- Holds a fibre receptacle down in a V-shaped cradle, inside a small transceiver.
- Datum: the module's stop plane and centre line; heights from the fibre axis (mm).
- Receptacle flange: Ø4.0, 5.8 to 7.3 behind the stop, axis 3.125 to the left. It needs 20 to 35 N downward, although heights vary by 0.05.
- Fixing: one M1.6 screw, head Ø3.2, 5.4 behind the stop and 3.6 to the right, on a seat 1.8 above the fibre axis.
- A taller optical block starts at 7.3.
- A latch arm moves on the centre line. It is 3.8 wide at 2.55 behind the stop and tapers to 1.2 at 5.15.
- 200,000 a year, 0 to 70 °C.

The seat lies 0.2 below the top of the flange, so a flat leaf that is screwed down bends by 0.2 and needs no forming. It is blanked from 301 spring strip, with its length along the rolling direction, and tumbled.

At 0.6 thick, 1.7 wide and 5.1 from the screw head to the flange, it has 131 N/mm. That gives 26 N, and 20 to 33 N over the height error. Where it narrows to 1.7 the stress is about 26 x 3.6 / 0.102 = 920 MPa, and 1,160 at 33 N, so it must be extra-hard strip.

The pad round the screw is 3.4 wide. From there the leaf tapers to its rear half, 5.4 to 7.1 behind the stop, which passes behind the latch arm and ahead of the block.

CAD program (CadQuery, mm):

```python
"""Optics retainer. A leaf of spring strip, drawn flat: its toe presses the receptacle's flange into the cradle.

The origin is the screw's axis at the seat, 5.4 behind the stop and 3.6 right of the centre line.
X points to the rear, Y to the right and Z up. CLAMP_Y and CLAMP_TOE are measured from the centre line.
"""

import cadquery as cq

CLAMP_T = 0.6
CLAMP_Y = 3.6
CLAMP_PAD = 1.7
CLAMP_TOE = -5.7
CLAMP = [(0, CLAMP_TOE - CLAMP_Y), (CLAMP_PAD, CLAMP_TOE - CLAMP_Y), (CLAMP_PAD, 2), (-CLAMP_PAD, 2), (-CLAMP_PAD, -0.9), (0, -3.1)]
SCREW_HOLE = 1.8


leaf = (
    cq.Workplane("XY")
    .polyline(CLAMP)
    .close()
    .extrude(CLAMP_T)
    .edges("|Z")
    .fillet(CLAMP_T / 2)
    .faces(">Z")
    .workplane(origin=(0, 0, 0))
    .hole(SCREW_HOLE)
)

result = leaf
```
